Needed: the wheel of a compound gear in a small servo, 50,000 a year. It carries torque to a steel pinion on the same axis. Heights are from the top faces of the gears below it.

1. Driver: steel, 9 teeth, module 0.3, 25°, shifted +0.5, tip diameter 3.51 mm, teeth from z 0 to 3.15 mm, axis 6.75 mm away. The ratio is 4:1.
2. Its own pinion: 14 teeth, module 0.4, 25°, shifted +0.5, shortened to 5.8 mm diameter from z 0.5 to 3.2 mm.
3. A 6.5 mm shaft stands 9.0 mm from the axis.
4. A fixed bush face lies at z 3.25 mm. The gears below turn at other speeds and must not be touched.
5. At stall it carries 0.22 N·m, steadily a third of that, at up to 225 rpm in grease.

A 4:1 ratio from nine teeth gives 36. Shifted in by half a module, they reach 11.1 mm across and clear the neighbouring shaft by 0.2 mm.

At stall the tooth force is 0.22 / 0.0054 = 41 N. The wheel is 2.6 mm thick, most of the room between the gears below and the bush. With the whole force at one tip, the root sees 6 × 41 × 0.675 / (2.6 × 0.53²) = about 225 MPa, under half of 7075-T6's yield. The flanks are the harder case against a steel pinion, so they are hard anodised; they will still wear before anything else here.

The blank is turned and hobbed, then broached with a toothed hole. This grips the pinion's shortened teeth by 0.02 mm and clears their root fillets, so torque passes through teeth and not through friction alone.

The part in CadQuery (millimetres):

```python
"""Third wheel. The origin lies on its axis, in its underside, which is at z 0.5 in the brief's heights."""

import math
import cadquery as cq

STAGES = [(0.3, 7, 40, 0.8), (0.3, 9, 36, 1.0), (0.3, 9, 36, 2.6), (0.4, 14, 31, 3.0)]
PRESSURE_ANGLES = [25, 20, 25, 25]
SHIFT = 0.5
WHEEL_SHIFTS = [-0.5, -0.4, -0.5, -0.5]
BACKLASHES = [0.08, 0.06, 0.04, 0.075]  # once anodised; wide at the motor, which must never bind, and at the output, whose ball bearings don't yield to run-out
ANODISING = 0.025  # half of it grows outward on each flank
THINNING = [backlash + ANODISING + 2 * m * (SHIFT + shift) * math.tan(math.radians(angle))  # all comes off the wheels' teeth
            for (m, *_), backlash, shift, angle in zip(STAGES, BACKLASHES, WHEEL_SHIFTS, PRESSURE_ANGLES)]
FACES = [stage[3] for stage in STAGES]
WHEEL_D = [m * (wheel + 2 + 2 * shift) for (m, _, wheel, _), shift in zip(STAGES, WHEEL_SHIFTS)]
GRIP = 0.02
ROOT_FILLET = 0.4  # in modules: the height of the fillet that the hob leaves at the foot of a tooth
PINION_D = {1: 3.0, 2: 3.0, 3: 5.8}


def polar(r, angle):
    return (r * math.cos(angle), r * math.sin(angle))


def flank(stage, teeth, shift, tip_d, thinning=0.0, relief=0.0):
    """One involute flank from root to tip, as (radius, angle from the tooth's middle). With a relief, it starts that many modules above the root."""
    module, alpha = STAGES[stage][0], math.radians(PRESSURE_ANGLES[stage])
    base, root = module * teeth / 2 * math.cos(alpha), module * (teeth / 2 - 1.25 + shift + relief)
    half = (math.pi / 2 + 2 * shift * math.tan(alpha) - thinning / module) / teeth + math.tan(alpha) - alpha
    start = max(base, root)
    points = []
    for r in (start, start + 0.4 * (tip_d / 2 - start), tip_d / 2):
        roll = math.acos(base / r)
        points.append((r, half - math.tan(roll) + roll))
    return [(root, half)] + points if root < base else points


def toothed(teeth, side):
    """The outline of a gear with the given flank, a tooth on +x."""
    pitch = 2 * math.pi / teeth
    root, root_angle = side[0]
    gear = cq.Workplane("XY").moveTo(*polar(root, -root_angle))
    for k in range(teeth):
        at = k * pitch
        rising, falling = ([polar(r, at + way * a) for r, a in side] for way in (-1, 1))
        if len(side) > 3:
            gear = gear.lineTo(*rising[1])
        gear = (
            gear.threePointArc(rising[-2], rising[-1])
            .threePointArc(polar(side[-1][0], at), falling[-1])
            .threePointArc(falling[-2], falling[-3])
        )
        if len(side) > 3:
            gear = gear.lineTo(*falling[0])
        gear = gear.threePointArc(polar(root, at + pitch / 2), polar(root, at + pitch - root_angle))
    return gear.close()


def wheel_outline(stage):
    teeth = STAGES[stage][2]
    return toothed(teeth, flank(stage, teeth, WHEEL_SHIFTS[stage], WHEEL_D[stage], THINNING[stage]))


def wheel_phase(stage):
    """How far a wheel is turned to mesh. Pinions stand with a tooth on +x; the second wheel's pinion lies on its -x side, the others' on their +x side."""
    _, pinion_teeth, wheel_teeth, _ = STAGES[stage]
    meets_tooth = stage == 1 or pinion_teeth % 2 == 0
    if not meets_tooth:
        return 0
    return 180 if wheel_teeth % 2 else 180 / wheel_teeth


def socket_outline(gear):
    """The toothed hole in a gear's wheel, a press fit on the shortened teeth of its pinion: it follows their round tips, and clears their root fillets."""
    teeth = STAGES[gear][1]
    side = flank(gear, teeth, SHIFT, PINION_D[gear] - GRIP, GRIP, ROOT_FILLET)
    tooth = [(r, -a) for r, a in side] + [(side[-1][0], 0)] + side[::-1]
    return [polar(r, 2 * math.pi * k / teeth + a - math.radians(wheel_phase(gear - 1))) for k in range(teeth) for r, a in tooth]


gear = 3

result = (
    wheel_outline(gear - 1)
    .polyline(socket_outline(gear))
    .close()
    .extrude(FACES[gear - 1])
)
```
